Between a motor's die-cast rear housing and its encoder cover, this seal keeps coolant spray and dust out through repeated openings. Both faces share one outline about the shaft axis: a 124 mm circle crossed by two arms 128 mm long and 77.5 mm wide; four M4 screws pass at x 55, y 30 and quarter turns, two 3 mm dowels at x ±58, y 6, and the closed gap is 0.8 mm. An 82 mm circuit board must pass through the middle, and 20,000 seals are used yearly.

A flat ring cut from 1 mm nitrile sheet suits two flat machined faces and resists oily coolant. A steel-rule die cuts the outline and all holes in one stroke. Closed to 0.8 mm, the sheet is squeezed by 20%.

The outline follows the castings, so nothing hangs out. The band is 4 mm wide along the walls. Round each screw and dowel it widens to keep about 4 mm of rubber beside the hole, because water could otherwise creep along a screw into the room.

The screw holes are 4.5 mm and the dowel holes 3.2 mm. The dowels thus hold the limp ring in place while the cover goes on. Inner corners are rounded to 1.5 mm, so the rubber doesn't start to tear there when it is peeled off. The opening leaves the board free.

The part in build123d (millimetres):

```python
"""Cover gasket."""

import math
from build123d import *

DRAFT = 1
CLEAR = {3: 3.4, 4: 4.5, 5: 5.5, 6: 6.6}
BODY_D = 124
BODY_W = 128
FINS = 11
FIN_PITCH = 7.5
FIN_T = 2.5
ARM_W = (FINS - 1) * FIN_PITCH + FIN_T
BRACKET_L, ARM_CORNER, BRACKET_PROUD = 34, 3, 0.5
DOWEL_D = 3
DOWEL_PLAY = 0.2
DOWEL_XY = (58, 6)
REAR_INSET = BRACKET_L * math.tan(math.radians(DRAFT)) - BRACKET_PROUD
GASKET_T = 1
GASKET_BAND = 4
COVER_SCREW = 4
COVER_SCREW_XY = (55, 30)


def polar(r, angle):
    return r * math.cos(math.radians(angle)), r * math.sin(math.radians(angle))


def swung(point, angle):
    return polar(math.hypot(*point), math.degrees(math.atan2(point[1], point[0])) + angle)


COVER_SCREWS = [swung(COVER_SCREW_XY, 90 * k) for k in range(4)]
DOWELS = [(side * DOWEL_XY[0], DOWEL_XY[1]) for side in (1, -1)]


def body_section(inset=0, z=0):
    """The round core with four flat arms that frame, bracket and cover share."""
    with BuildSketch(Plane.XY.offset(z)) as shape:
        Circle(BODY_D / 2 - inset)
        for turn in (0, 90):
            Rectangle(BODY_W - 2 * inset, ARM_W - 2 * inset, rotation=turn)
        fillet(shape.vertices(), ARM_CORNER)
    return shape.sketch


def room_section(inset, boss_d):
    """The inside of the body section, with the corners of the cover screws filled."""
    x, y = COVER_SCREW_XY
    with BuildSketch() as shape:
        Circle(BODY_D / 2 - inset)
        with PolarLocations(0, 4):
            with Locations((0, y)):
                Rectangle(BODY_W / 2 - inset, ARM_W / 2 - inset + y, align=(Align.MIN, Align.MAX))
        with PolarLocations(0, 4):
            with Locations((x + boss_d / 2, y)):
                SlotCenterToCenter(boss_d, boss_d, mode=Mode.SUBTRACT)
    return shape.sketch


def dowel_bosses(d, z=0):
    """Two bosses that stand in from the side walls."""
    with BuildSketch(Plane.XY.offset(z)) as shape:
        for x, y in DOWELS:
            SlotCenterPoint((x + math.copysign(d, x), y), (x, y), d)
    return shape.sketch


def corners(sketch):
    """The vertices at which a sketch's outline kinks."""
    found = []
    for wire in sketch.wires():
        edges = wire.order_edges()
        found += [a @ 1 for a, b in zip(edges, edges[1:] + edges[:1]) if abs((a % 1).dot(b % 0)) < 0.999]
    return [sketch.vertices().sort_by_distance(p)[0] for p in found]


with BuildPart() as gasket:
    with BuildSketch() as plan:
        add(body_section(REAR_INSET))
        add(room_section(REAR_INSET + GASKET_BAND, CLEAR[COVER_SCREW] + 2 * GASKET_BAND), mode=Mode.SUBTRACT)
        add(dowel_bosses(DOWEL_D + 2 * GASKET_BAND))
        add(body_section(REAR_INSET), mode=Mode.INTERSECT)
        fillet(corners(plan.sketch_local), 1.5)
        with Locations(*DOWELS):
            Circle((DOWEL_D + DOWEL_PLAY) / 2, mode=Mode.SUBTRACT)
        with Locations(*COVER_SCREWS):
            Circle(CLEAR[COVER_SCREW] / 2, mode=Mode.SUBTRACT)
    extrude(amount=GASKET_T)

result = gasket.part
```
